This bracket is the nodding head of a robot car's camera mount: it holds the camera and the servo that tilts it. The datum is the tilt axis at mid-width. The micro servo lies inside, between 11.7 mm left and 14.7 mm right, its 4.8 mm shaft pointing right along the axis. The horn's hub, 7.6 mm across, turns outside that. Two M2-tapped spacers on the servo's ears end 15 mm to the right, 8.55 mm behind the axis and 19.45 mm ahead.

On the left an M3-threaded pivot pin screws in on the axis, seating 16.5 mm out. The camera board (31.4 x 27.6 mm) is centred 4.5 mm above the axis on 7 mm spacers, M1.6 on 24 x 23 mm; its lead leaves the back 13 mm above the axis. A yoke surrounds the head, with cheeks 21 mm to each side and a base 17.5 mm below the axis, reaching 9.3 mm ahead. The head must nod 25° down and 90° up. Build rate: 3,000 a year.

Camera in front, servo between two cheeks: that is a U seen from above. I laser cut and fold it from 1.5 mm 5052-H32, 33 mm wide outside and 30 mm inside, which puts the right cheek on the servo's spacers and leaves 4.5 mm to the yoke on each side.

The front plate stands 24.3 mm ahead of the axis. The forward servo screw has a 3.5 mm head, and any closer it would sit on the bend. The plate is 32 mm high to reach all four camera screws, and has an 11 x 5 mm slot for the lead.

Five holes lie too near a bend to be laser cut in the flat: the forward servo screw's and the camera's four start about 0.6 mm from it, where this sheet wants some 3 mm, and folding would pull them out of round. So I leave them out of the laser cutting and have them drilled after folding, from outside and through a drill jig, 2.4 mm for the servo screw and 1.8 mm for the camera. The model shows the finished bracket, so these five are to be deleted from the flat pattern that is unfolded from it.

The servo can't go in sideways with its shaft on, so the right cheek has an 8.4 mm slot, open at the bottom. The shaft slides up it to the axis, and the horn's hub then turns in it freely. The left cheek has a 4.2 mm hole for a clinch nut that takes the pin.

The lower edge lies 11.5 mm below the axis and meets the yoke's base at about 26°, just past the 25° needed.

The model, in FreeCAD:

```python
"""Tilt bracket."""

import math

import FreeCAD as App
import Part
from FreeCAD import Vector

T = 1.5
BEND_R = 1.5
CLEAR = {1.6: 1.8, 2: 2.4, 2.5: 2.9, 3: 3.4, 4: 4.5}  # clearance holes; a tapped hole is drawn at its thread's size
CLINCH_HOLE = 4.2
MICRO_L = 22.3
MICRO_SHAFT = 5.7
MICRO_MIDDLE = MICRO_L / 2 - MICRO_SHAFT
MICRO_EARS = 28
MICRO_HOLES = [MICRO_MIDDLE + s * MICRO_EARS / 2 for s in (-1, 1)]
CRADLE_HALF, CRADLE_FRONT = 16.5, -24.3
CAMERA_Z = 4.5
CAMERA_HOLES = [(x, z) for x in (12, -12) for z in (11.5, -11.5)]
X, Y, Z = Vector(1, 0, 0), Vector(0, 1, 0), Vector(0, 0, 1)
SIDE_VIEW = App.Placement(Vector(0, 0, 0), App.Rotation(Vector(1, 1, 1), 120))  # u along y, v along z


def outline(corners):
    """A closed face through corners (u, v), or (u, v, radius) where it is rounded."""
    points = [Vector(c[0], c[1], 0) for c in corners]
    bends = []
    for i, (u, v, *radius) in enumerate(corners):
        point = points[i]
        if not radius:
            bends.append((point, None, point))
            continue
        r = radius[0]
        a = (points[i - 1] - point).normalize()
        b = (points[(i + 1) % len(points)] - point).normalize()
        half = a.getAngle(b) / 2
        middle = point + (a + b).normalize() * (r / math.sin(half) - r)
        bends.append((point + a * (r / math.tan(half)), middle, point + b * (r / math.tan(half))))
    edges = []
    for i, (start, middle, end) in enumerate(bends):
        edges.append(Part.LineSegment(bends[i - 1][2], start).toShape())
        if middle is not None:
            edges.append(Part.Arc(start, middle, end).toShape())
    return Part.Face(Part.Wire(edges))


def hole(d, place, axis):
    """A round cutter through the sheet at place."""
    return Part.makeCylinder(d / 2, 4 * T, place - axis * (2 * T), axis)


def slot(width, start, end, axis):
    """A slot cutter through the sheet, with its round ends centred on start and end."""
    tip = (end - start).normalize() * (width / 2)
    side = axis.cross(tip)
    wire = Part.Wire([
        Part.LineSegment(start - side, end - side).toShape(),
        Part.Arc(end - side, end + tip, end + side).toShape(),
        Part.LineSegment(end + side, start + side).toShape(),
        Part.Arc(start + side, start - tip, start - side).toShape(),
    ])
    return Part.Face(wire).translated(axis * (-2 * T)).extrude(axis * (4 * T))


back, low, high = 13, -11.5, 20.5

# the bent sheet, seen from above
inner_half, inner_front = CRADLE_HALF - T, CRADLE_FRONT + T
section = outline([
    (-CRADLE_HALF, back),
    (-CRADLE_HALF, CRADLE_FRONT, BEND_R + T),
    (CRADLE_HALF, CRADLE_FRONT, BEND_R + T),
    (CRADLE_HALF, back),
    (inner_half, back),
    (inner_half, inner_front, BEND_R),
    (-inner_half, inner_front, BEND_R),
    (-inner_half, back),
])
sheet = section.translated(Z * (low - 1)).extrude(Z * (high - low + 2))

cheek = outline([(CRADLE_FRONT - 1, low), (8, low, 3), (back, -6.5, 3), (back, 6.3, 3), (8.3, 11, 3), (-13.3, 11, 1), (-20.3, high, 1), (CRADLE_FRONT - 1, high)])
cheek = cheek.transformed(SIDE_VIEW.toMatrix())
bracket = sheet.common(cheek.translated(X * (-CRADLE_HALF - 1)).extrude(X * (2 * CRADLE_HALF + 2)))

cutters = [hole(CLINCH_HOLE, Vector(CRADLE_HALF, 0, 0), X)]
# the servo's shaft slides in from below
cutters.append(slot(8.4, Vector(-CRADLE_HALF, 0, 2 * low), Vector(-CRADLE_HALF, 0, 0), X))
cutters += [hole(CLEAR[2], Vector(-CRADLE_HALF, -y, 0), X) for y in MICRO_HOLES]  # the forward one is drilled after folding
cutters += [hole(CLEAR[1.6], Vector(x, CRADLE_FRONT, CAMERA_Z + z), Y) for x, z in CAMERA_HOLES]  # all four are drilled after folding
cutters.append(slot(5, Vector(-3, CRADLE_FRONT, 13), Vector(3, CRADLE_FRONT, 13), Y))  # for the camera's lead

result = bracket.cut(cutters).removeSplitter()
Part.show(result)
```
